An open ring round the upper arm guides a slider that carries a robot's elbow. This piece forms the rear and outer sides of the slider's channel. Datum: the ring's rear face on the limb's axis; x forward, angles from the ring's middle.

- Rear plate: front face at x = 5, 50 to 80 mm radius, 94° to each side. 2.9 x 13 tapping screws come through its 5 mm at 77 mm radius, at ±20° and ±56°.
- Front piece: inner wall out to 57 mm radius; front plate from x = 28. Two posts, 9 mm thick, stand at 60 mm radius and ±89°.
- Slider: its head needs x = 7.4 to 28 and 64.7 to 74 mm radius. Its neck leaves outward and needs x = 19 to 28. Outside, it passes over the ring at 80.8 mm radius. Its stop tooth reaches in from the head to 57.8 mm radius, at x = 8 to 13, and meets the posts at the ends of the swing.
- Load: 27 N, and 9 N m that tips the slider.
- By hand, slow and dry; 10 a year.

The slider's head has to be shut in at the rear and outside, with a gap left outside for its neck, which gives an L-shaped section bent round 188°. Printed in ABS with the web on the bed, the band stands upright and needs no supports.

The web is 2.4 mm thick and lies flat on the rear plate, which backs it. It runs from 57.2 mm radius, just clear of the front piece's inner wall, to the outside. The band is 6 mm thick, from 74 to 80 mm radius: its inside is the channel's roof, and outside it leaves 0.8 mm under the slider. It ends at x = 19, so a 9 mm slot stays open for the neck.

Four pilot holes of 2.4 mm run 8.8 mm deep into the band, which is the only place with enough length for the screws. At both ends the web is cut back to 64.8 mm radius for the posts.

CAD program (build123d, mm):

```python
"""Upper guide arc."""

from math import cos, radians, sin
from build123d import *

RING_SWING = 75
SEAT = 0.2
SLIDE = 0.3
PILOT = 2.4
UPPER_SLEEVE = 110
RING_DEPTH, RING_WALL, RING_BAND = 30, 7, 6
RING_PLATE, RING_WEB, RING_FRONT = 5, 2.4, 4  # channel for the slider
UPPER_RING = dict(x=134, w=32, slot=9, inside=50, middle=0, half=94, lug=UPPER_SLEEVE + 1, lug_t=21.5, tenon_t=15.5, bolt=119, slider=-92.5, slider_t=13)
STOP_RISE, TOOTH_ANGLE = 10, 14
WALL_SCREWS, BAND_SCREWS, RING_PILOT = (-54, -22, 22, 54), (-56, -20, 20, 56), 8.8
STOP_BOSS, STOP_NOTCH = 9, 5.5
BAND_NOTCH_ANGLE = 12
SIDES = (-1, 1)
RING_STOPS = [s * (RING_SWING + TOOTH_ANGLE) for s in SIDES]
PX = (1, 0, 0)
ON_BASE = (Align.CENTER, Align.CENTER, Align.MIN)
CUT = Mode.SUBTRACT


def radial(angle):
    """The half plane through the limb's axis at that angle: sketch in x and radius."""
    return Plane((0, 0, 0), x_dir=PX, z_dir=(0, sin(radians(angle)), -cos(radians(angle))))


def polar(x, r, angle):
    return (x, -r * cos(radians(angle)), -r * sin(radians(angle)))


def field(u0, u1, v0, v1, r=0, mode=Mode.ADD):
    """A rectangle between two corners of the open sketch, with corner radius r."""
    with Locations(((u0 + u1) / 2, (v0 + v1) / 2)):
        if r:
            RectangleRounded(abs(u1 - u0), abs(v1 - v0), r, mode=mode)
        else:
            Rectangle(abs(u1 - u0), abs(v1 - v0), mode=mode)


def holes(spots, way, d, depth, mouth=0):
    """Holes that run from the spots along way; mouth is the diameter of a countersink or lead-in."""
    with Locations(*[Plane(spot, z_dir=way) for spot in spots]):
        Cylinder(d / 2, depth, align=ON_BASE, mode=CUT)
        if mouth:
            Cone(mouth / 2, d / 2, (mouth - d) / 2, align=ON_BASE, mode=CUT)


def ring_radii(ring):
    """Inside, floor of the stop tooth's groove, stop bolts, roof of the channel, outside."""
    r = ring["inside"]
    return r, r + RING_WALL, r + STOP_RISE, r + RING_DEPTH - RING_BAND, r + RING_DEPTH


def ring_screws(ring):
    """Radius and angle of the screws that hold the front arc and the guide arc on the rear arc."""
    inside, floor, _, roof, outside = ring_radii(ring)
    return [((inside + floor) / 2, a) for a in WALL_SCREWS], [((roof + outside) / 2, a) for a in BAND_SCREWS]


ring = UPPER_RING
notch = 0

_, floor, stop, roof, outside = ring_radii(ring)
start, rim = -ring["half"], ring["w"] - RING_FRONT - ring["slot"]
with BuildPart() as arc:
    with BuildSketch(radial(start)):
        field(RING_PLATE, RING_PLATE + RING_WEB, floor + SEAT, outside)
        field(RING_PLATE, rim, roof, outside)
    revolve(axis=Axis.X, revolution_arc=2 * ring["half"])
    if notch:
        with BuildSketch(radial(start - 1)):
            field(rim - notch, rim + 1, roof - 1, outside + 1)
        revolve(axis=Axis.X, revolution_arc=BAND_NOTCH_ANGLE + 1, mode=CUT)
    holes([polar(RING_PLATE, r, a) for r, a in ring_screws(ring)[1]], PX, PILOT, RING_PILOT)
    for a in (RING_STOPS[0] + STOP_NOTCH - 20, RING_STOPS[1] - STOP_NOTCH):  # room for the front arc's stop posts
        with BuildSketch(radial(a)):
            field(RING_PLATE, RING_PLATE + RING_WEB, floor, stop + STOP_BOSS / 2 + SLIDE)
        revolve(axis=Axis.X, revolution_arc=20, mode=CUT)

result = arc.part
```
